Background: the upper rear shell of a toy robot's head, which a child strokes and presses. Heights z count from its seam with the jaw, y from the front plane of the face backward.

Requirements:
- Meet the jaw at z = 0, where the jaw has a tongue 1.2 mm high set about 1.1 mm in from the skin. Two 2.3 × 7 mm tapping screws come up through it at (±25, 18), with the jaw's tubes ending at z = 22.
- Meet the face frame at y = 6.5; the frame has a tongue 1.2 mm long set 1.06 mm in from the skin, with a gap at each ear. Its crown lug lies at z = 40.3 to 42, with a screw from below at (0, 17.2).
- Hold half of each ear: stem 6.2 × 5.4 mm, centred at y = 6.5, z = 45.4 and running outward from x = ±11.5; flange 9.4 × 8.6 × 3.4 mm at its inner end, 0.8 mm lower.
- Carry a 14 × 6 mm touch electrode inside the crown that senses a finger outside.
- Bear 70 N from above, and a 90 N pull on an ear.

A dome carries 70 N well, so the shell can be a plain ABS moulding with a 2.1 mm wall. It is parted on the jaw's seam, and the back of the head leans by 3% to release from the mould.

Two long bosses come down to z = 22 and meet the jaw's tubes, so the screws clamp boss on tube and do not bend the skin. A third boss ends at z = 42 on the face frame's lug and ties the frame to the crown between the ears, where an ear's pull would open the seam.

Thick pads inside the crown are notched for the stems and flanges. The notches and the rebate for the frame's tongue all face forward, so one slide forms them. At the ears the rebate stops, and the wall keeps its full thickness.

The electrode needs a flat seat close to the finger. A pad gives it one at z = 47.9, about 3 mm below the skin.

CAD program (build123d, mm):

```python
"""Head top."""

import functools
import math
from itertools import accumulate
from build123d import *

DRAFT = 0.6
BOSS_DRAFT = 1
REBATE_H = 1.35
SCREW_L = 7
PILOT = 1.9
PILOT_DRAFT = 0.7
BOSS = 4.4
SCREW_ROOM = 0.55
SIDES = (1, -1)  # left, right
SHOULDER = (82.5, 49)  # y and z, in the whole robot, of the axis of its barrel-shaped body, from which the head is placed
LEAN = 35  # the neck rises, and the face leans back, by this angle
FACE_OUT, FACE_UP = 75.3, 17  # the middle of the face from the barrel's axis, along and across the neck
HEAD_SEAM, HEAD_SPLIT = -6.5, -8  # the face shell's seam; the seam between top and jaw
BODY = Pos(0, *SHOULDER) * Rot(-LEAN, 0, 0)  # Y down the neck, Z out of the back
FACE = BODY * Pos(0, -FACE_OUT, FACE_UP) * Rot(90, 0, 0)  # Y up the face, Z out of it
SKULL = BODY * Pos(0, -FACE_OUT, FACE_UP + HEAD_SPLIT)  # Y back from the face, Z out of the crown
FACE_IN_SKULL = SKULL.inverse() * FACE
HEAD_RIM = [(0, -41.4), (11, -41.2), (21.5, -38.7), (30, -31.5), (35.3, -21), (37.3, -8), (36.6, 3), (35.2, 13), (33.3, 21.5), (29.6, 27.4), (23.8, 30), (18.6, 31.1), (15.3, 32.9), (14.3, 37), (13.9, 40.6), (11.6, 42.8), (6, 43.2), (0, 43.2)]
HEAD_BELLY = [(0, -40.4), (11, -40.3), (21.8, -38), (30.4, -31.1), (35.8, -20.6), (38, -8), (37.7, 3), (37, 13.5), (35.6, 22.8), (32, 29.7), (25.4, 32.6), (19.8, 33.4), (16, 34.6), (14.4, 37.6), (13.6, 40.6), (11.2, 42.4), (6, 43), (0, 43)]
HEAD_NAPE = [(0, -39.2), (11, -39), (21.3, -36.7), (29.6, -30.1), (35, -20.3), (37.3, -8), (37, 3), (36.3, 13.5), (34.7, 22.7), (31.3, 29.4), (25.6, 33.4), (20.5, 35.3), (17, 36.3), (14, 37), (11.4, 37.4), (9, 37.7), (5, 38), (0, 38)]
HEAD_ROWS = [(6.5, 0, 0, 1), (8.7, 0.35, 0, 1), (11, 0.65, 0.01, 1), (13.3, 0.87, 0.04, 1), (15.5, 1, 0.12, 0.998), (17.7, 1, 0.24, 0.993), (20, 1, 0.4, 0.985), (24.5, 1, 0.75, 0.95), (28.5, 1, 1, 0.89), (32, 1, 1, 0.8), (34.6, 1, 1, 0.68), (36.3, 1, 1, 0.54), (37.3, 1, 1, 0.39), (37.8, 1, 1, 0.22), (38, 1, 1, 0.05)]
HEAD_WALL = 2.1
HEAD_LIP = 0.96
NAPE_LEAN = 0.03  # draft at the back of the head
HEAD_SCREWS, HEAD_MEET = [(25, 18), (-25, 18)], 22  # the jaw's tubes meet the top's bosses this far above the seam
CROWN_SCREW, CROWN_LUG, CROWN_LUG_T = (0, 17.2), 42, 1.7  # ties the face shell to the top between the ears; the lug's upper face above the seam
FOIL = (14, 6)
FOIL_AT = (0, 11.4, 47.9)
EAR_ROOT = (14.9, 37.4)
EAR_STEM = (3.1, 2.7)
EAR_GRIP = 3.4
EAR_FLANGE, EAR_FLANGE_T = (4.7, 4.3, -0.8), 3.4  # half height, half thickness, rise


def post(at, d, root, tip, draft=BOSS_DRAFT):
    """A boss or core pin along Z that is d across at its tip."""
    high, plane = abs(tip - root), Plane((*at, root), z_dir=(0, 0, tip - root))
    return Solid.make_cone(d / 2 + high * math.tan(math.radians(draft)), d / 2, high, plane) if draft else Solid.make_cylinder(d / 2, high, plane)


def pilot(at, mouth, floor):
    """A tapping screw's cored hole with its lead-in."""
    way, tip = math.copysign(1, floor - mouth), PILOT - 2 * abs(floor - mouth) * math.tan(math.radians(PILOT_DRAFT))
    return [post(at, tip, mouth, floor, PILOT_DRAFT), post(at, PILOT - 0.2, mouth - way * 0.1, mouth + way * 0.4, 45)]


def outline(corners, z, inset=0.0):
    """A clockwise polygon with rounded corners (x, y, radius), moved in by inset."""
    points, arcs = [Vector(x, y, z) for x, y, _ in corners], []
    for k, (p, corner) in enumerate(zip(points, corners)):
        a, b = (p - points[k - 1]).normalized(), (points[(k + 1) % len(points)] - p).normalized()
        side, half = math.copysign(1, b.cross(a).Z), math.radians(a.get_angle(b)) / 2
        r = max(corner[2] - side * inset, 0.3)
        centre = p + (b - a).normalized() * (r + side * inset) / math.cos(half)
        arcs.append([centre + way * r for way in (Vector(-a.Y, a.X) * side, (a - b).normalized(), Vector(-b.Y, b.X) * side)])
    return Wire([e for one, two in zip(arcs, arcs[1:] + arcs[:1]) for e in (Edge.make_three_point_arc(*one), Edge.make_line(one[2], two[0]))])


def slab(corners, z0, z1, inset=0.0, draft=1.0):
    """An outline raised from z0 to z1, narrowing by its draft."""
    if not draft:
        return Solid.extrude(Face(outline(corners, z0, inset)), (0, 0, z1 - z0))
    return Solid.make_loft([outline(corners, z0, inset), outline(corners, z1, inset + abs(z1 - z0) * math.tan(math.radians(draft)))], ruled=True)


def rib(x0, x1, y0, y1, root, tip, r=0.0, draft=DRAFT):
    """A rib, pad or pocket along Z that has these sizes at its tip."""
    (x0, x1), (y0, y1) = sorted((x0, x1)), sorted((y0, y1))
    if r:
        return slab([(x0, y0, r), (x0, y1, r), (x1, y1, r), (x1, y0, r)], tip, root, draft=-draft)
    if not draft:
        return Solid.make_box(x1 - x0, y1 - y0, abs(tip - root), Plane((x0, y0, min(root, tip))))
    grown = abs(tip - root) * math.tan(math.radians(draft))
    return Solid.make_loft([Wire.make_polygon([(x0 - g, y0 - g, z), (x1 + g, y0 - g, z), (x1 + g, y1 + g, z), (x0 - g, y1 + g, z)]) for z, g in ((root, grown), (tip, 0))], ruled=True)


def blend(a, b, share):
    return [(p[0] + (q[0] - p[0]) * share, p[1] + (q[1] - p[1]) * share) for p, q in zip(a, b)]


def spots(half, inset=0.0, like=None):
    """The points of a symmetric outline, moved in by inset, and their distances along it."""
    points, like = ([Vector(*p) for p in h + [(-x, y) for x, y in h[-2:0:-1]]] for h in (half, like or half))
    steps = [0, *accumulate((b - a).length for a, b in zip(like, like[1:] + like[:1]))]
    curve = Edge.make_spline(points, periodic=True, parameters=steps).geom_adaptor()
    ways = [curve.DN(s, 1) for s in steps]
    return [p + Vector(-t.Y(), t.X()).normalized() * inset for p, t in zip(points, ways)], steps


def ring(half, z, inset=0.0, like=None, slope=0.0):
    points, steps = spots(half, inset, like)
    return Wire([Edge.make_spline([p + Vector(0, 0, z + slope * p.Y) for p in points], periodic=True, parameters=steps)])


def plate(half, z0, z1, inset=0.0, taper=0.0):
    """A symmetric outline raised from z0 to z1, where it is smaller by the taper."""
    if taper:
        return Solid.make_loft([ring(half, z0, inset), ring(half, z1, inset + taper)], ruled=True)
    return Solid.extrude(Face(ring(half, z0, inset)), (0, 0, z1 - z0))


def oval(x, a, b, y=0.0, inset=0.0):
    return Wire([Edge.make_ellipse(a - inset, b - inset, Plane((x, y, 0), x_dir=(0, 1, 0), z_dir=(1, 0, 0)))])


def arches(side, inset):
    """Sections of the top (1) or the jaw (-1), from the seam of the face to the back of the head."""
    split = [y for _, y in HEAD_RIM].index(HEAD_SPLIT)
    for deep, swell, fade, size in HEAD_ROWS:
        points, steps = spots(blend(blend(HEAD_RIM, HEAD_BELLY, swell), HEAD_NAPE, fade), inset, HEAD_RIM)
        deep -= inset * (deep + HEAD_SEAM) / (HEAD_ROWS[-1][0] + HEAD_SEAM)
        picks = range(split, len(points) - split + 1) if side > 0 else range(-split, split + 1)
        lean = NAPE_LEAN * (deep + HEAD_SEAM) / (HEAD_ROWS[-1][0] + HEAD_SEAM)
        highs = [(points[k].Y - HEAD_SPLIT) * size * (k not in (picks[0], picks[-1])) for k in picks]
        arch = [Vector(points[k].X * size, deep - lean * abs(z), z) for k, z in zip(picks, highs)]
        ways = [Vector(-0.03 * side, -lean * way, way * side) * size for way in (1, -1)]
        yield Edge.make_spline(arch, ways, parameters=[steps[k] if k >= 0 else -steps[-k] for k in picks], scale=False)


@functools.cache
def skull(side, inset=0.0, skirt=0.0):
    """One half of the head behind the face; the skirt carries it on past the seam."""
    wires = []
    for arch in arches(side, inset):
        a, b, up = arch.position_at(0), arch.position_at(1), arch.tangent_at(0)
        feet = [Vector(p.X + math.copysign(0.03 * skirt, p.X), p.Y - up.Y / abs(up.Z) * skirt, -side * skirt) for p in (b, a)] if skirt else []
        path = [b, *feet, a]
        wires.append(Wire([arch, *(Edge.make_line(p, q) for p, q in zip(path, path[1:]))]))
    return Solid.make_loft(wires)


def skull_plan(inset):
    """The head's outline on the seam between top and jaw, open toward the face."""
    ends = [arch.position_at(1) for arch in arches(-1, inset)]
    return ends + [Vector(-p.X, p.Y) for p in ends[::-1]]


def skull_lap(outer, inner, high):
    """The rebate along the seam between top and jaw."""
    lines = [Edge.make_spline(skull_plan(inset)) for inset in (outer, inner)]
    strip = Face(Wire([*lines, *(Edge.make_line(lines[0].position_at(t), lines[1].position_at(t)) for t in (0, 1))]))
    return Solid.extrude(strip, (0, 0, high))


def ear_pads(y0, y1, root, tip):
    """Seats for the ears' flanges inside the crown."""
    x = EAR_ROOT[0]
    return [rib(s * (x - EAR_GRIP + 0.15), s * (x + 3), y0, y1, root, tip) for s in SIDES]


def ear_stem(start, end, play=0.0):
    """An ear's stem along X; its flats keep the ear from turning."""
    high, thick = (half + play for half in EAR_STEM)
    return Plane.YZ.location * rib(-high, high, -thick, thick, start, end, r=1.2, draft=0)


def ear_notches():
    """Room for the ears' stems and flanges, half in the face shell and half in the top."""
    x, y = EAR_ROOT
    start = x - EAR_GRIP - EAR_FLANGE_T - 0.1
    flanges = [Solid.extrude(Face(oval(s * start, *EAR_FLANGE, inset=-0.02)), (s * (EAR_FLANGE_T + 0.15), 0, 0)) for s in SIDES]
    return [Pos(0, y, HEAD_SEAM) * room for room in flanges + [ear_stem(s * start, s * (start + 9), 0.02) for s in SIDES]]


def tongue_gaps(inset=0.0):
    """Where the face shell's tongue stops for the ears, and the top keeps its full wall."""
    half = EAR_STEM[0] + 0.8 - inset
    return [rib(s * (8 + inset), s * (20 - inset), EAR_ROOT[1] - half - 2, EAR_ROOT[1] + half, HEAD_SEAM - 2, HEAD_SEAM, draft=0) for s in SIDES]


def face_rebate():
    """The step in top and jaw that takes the face shell's tongue."""
    return FACE_IN_SKULL * plate(HEAD_RIM, HEAD_SEAM + 1, HEAD_SEAM - REBATE_H, HEAD_LIP).cut(*tongue_gaps(0.1))


ear = EAR_ROOT[1] - HEAD_SPLIT
with BuildPart() as shell:
    add(skull(1))
    with BuildPart(mode=Mode.SUBTRACT):
        add(skull(1, HEAD_WALL))
        add([post(at, BOSS, 50, HEAD_MEET) for at in HEAD_SCREWS] + [post(CROWN_SCREW, BOSS + 0.4, 55, CROWN_LUG)], mode=Mode.SUBTRACT)
        add(ear_pads(5, 12, 55, ear - 6), mode=Mode.SUBTRACT)
        add(rib(-FOIL[0] / 2 - 0.5, FOIL[0] / 2 + 0.5, 5, FOIL_AT[1] + FOIL[1] / 2 + 0.5, 55, FOIL_AT[2]), mode=Mode.SUBTRACT)  # flat for the touch foil
    add(face_rebate(), mode=Mode.SUBTRACT)
    add(skull_lap(HEAD_LIP, HEAD_WALL + 0.4, REBATE_H), mode=Mode.SUBTRACT)
    add([FACE_IN_SKULL * notch for notch in ear_notches()], mode=Mode.SUBTRACT)
    add([hole for at in HEAD_SCREWS for hole in pilot(at, HEAD_MEET, 36)], mode=Mode.SUBTRACT)
    add(pilot(CROWN_SCREW, CROWN_LUG, CROWN_LUG - CROWN_LUG_T + SCREW_L + SCREW_ROOM), mode=Mode.SUBTRACT)

result = shell.part
```
